A wooden shears handle needs a collar at its front end, to stop the wood splitting when a steel tang is driven in. The collar also closes the end of the wood and sets how deep the tang goes.

Datum: the plane where the collar's front face seats on the tang. There the tang is 18 x 3 mm, and 1.5 mm radii lead out from its narrow edges to shoulders 22 mm wide, about 1 mm in front of the datum. Behind the datum it enters a 14 mm bore, and its edges crush up to 2 mm of wood on each side. The grip proper is 32 mm in diameter; the wood ahead of it will be turned to suit your collar.

It must not turn or work loose outdoors, and should not catch the hand. Quantity: 200,000 a year for a low-priced tool, made in a press shop.

A drawn cup does all three jobs in one piece: its wall hoops the wood, its floor covers the end grain, and a slot in the floor locates the tang. At this quantity press tools pay. DC01 draws well, and plating protects it.

The front is 27 mm across, which leaves about 4 mm of wood beside the 18 mm tang. The 0.8 mm wall opens to 31.6 mm at the mouth, 31 mm back, so the rim stays just below the 32 mm grip. The taper also lets the cup wedge onto the nose. The floor's outer edge is rounded at 2.4 mm, three times the wall, for drawing.

The slot is 18.2 x 3.2 mm. With 0.1 mm of play at each end, it stops on the tang's root radii and fixes the depth.

A dimple punched 25 mm from the front pushes the wall 0.8 mm into the wood, so the cup cannot turn.

The model, in CadQuery:

```python
"""Ferrule."""

import math
import cadquery as cq

PLATE = 3
TANG_W = 18
FERRULE_L, FERRULE_END_D, FERRULE_MOUTH_D, FERRULE_R = 31, 27, 31.6, 2.4
FERRULE_T, SLOT_PLAY = 0.8, 0.2
SLOT_W, SLOT_T = TANG_W + SLOT_PLAY, PLATE + SLOT_PLAY
DIMPLE_Z, DIMPLE_D, DIMPLE_DEPTH = 25, 3, 0.8
DIMPLE_TURN = 45  # from the top of the handle
FERRULE_SLOPE = (FERRULE_MOUTH_D - FERRULE_END_D) / 2 / FERRULE_L


def ferrule_inside(z):
    """Inside radius of the ferrule's wall."""
    return FERRULE_END_D / 2 + FERRULE_SLOPE * z - FERRULE_T * math.hypot(1, FERRULE_SLOPE)


punched = True

ferrule = (
    cq.Workplane("XZ")
    .polyline([(0, 0), (FERRULE_END_D / 2, 0), (FERRULE_MOUTH_D / 2, FERRULE_L), (ferrule_inside(FERRULE_L), FERRULE_L),
               (ferrule_inside(FERRULE_T), FERRULE_T), (0, FERRULE_T)])
    .close()
    .revolve(360, (0, 0, 0), (0, 1, 0))
    .faces("<Z").edges("%CIRCLE").fillet(FERRULE_R)
    .edges("%CIRCLE").edges(cq.selectors.NearestToPointSelector((0, 0, FERRULE_T))).fillet(FERRULE_R - FERRULE_T)
)
ferrule = ferrule.cut(cq.Workplane("XY").rect(SLOT_W, SLOT_T).extrude(FERRULE_T))

if punched:  # a prick punch drives a small cone of the wall into the wood
    wall = cq.Plane(
        origin=(ferrule_inside(DIMPLE_Z) + FERRULE_T / 2, 0, DIMPLE_Z),
        xDir=(0, 1, 0),
        normal=(-1, 0, FERRULE_SLOPE),
    )
    dimple = cq.Workplane(obj=cq.Solid.makeCone(
        DIMPLE_D / 2 + FERRULE_T, FERRULE_T, FERRULE_T / 2 + DIMPLE_DEPTH,
        pnt=wall.origin, dir=wall.zDir,
    ))
    punch = cq.Workplane(obj=cq.Solid.makeCone(
        DIMPLE_D, FERRULE_T / 4, 2 * DIMPLE_DEPTH,
        pnt=wall.toWorldCoords((0, 0, -DIMPLE_DEPTH - FERRULE_T / 2)), dir=wall.zDir,
    ))
    turn = -90 - DIMPLE_TURN
    ferrule = (
        ferrule
        .union(dimple.rotate((0, 0, 0), (0, 0, 1), turn))
        .cut(punch.rotate((0, 0, 0), (0, 0, 1), turn))
    )

result = ferrule
```
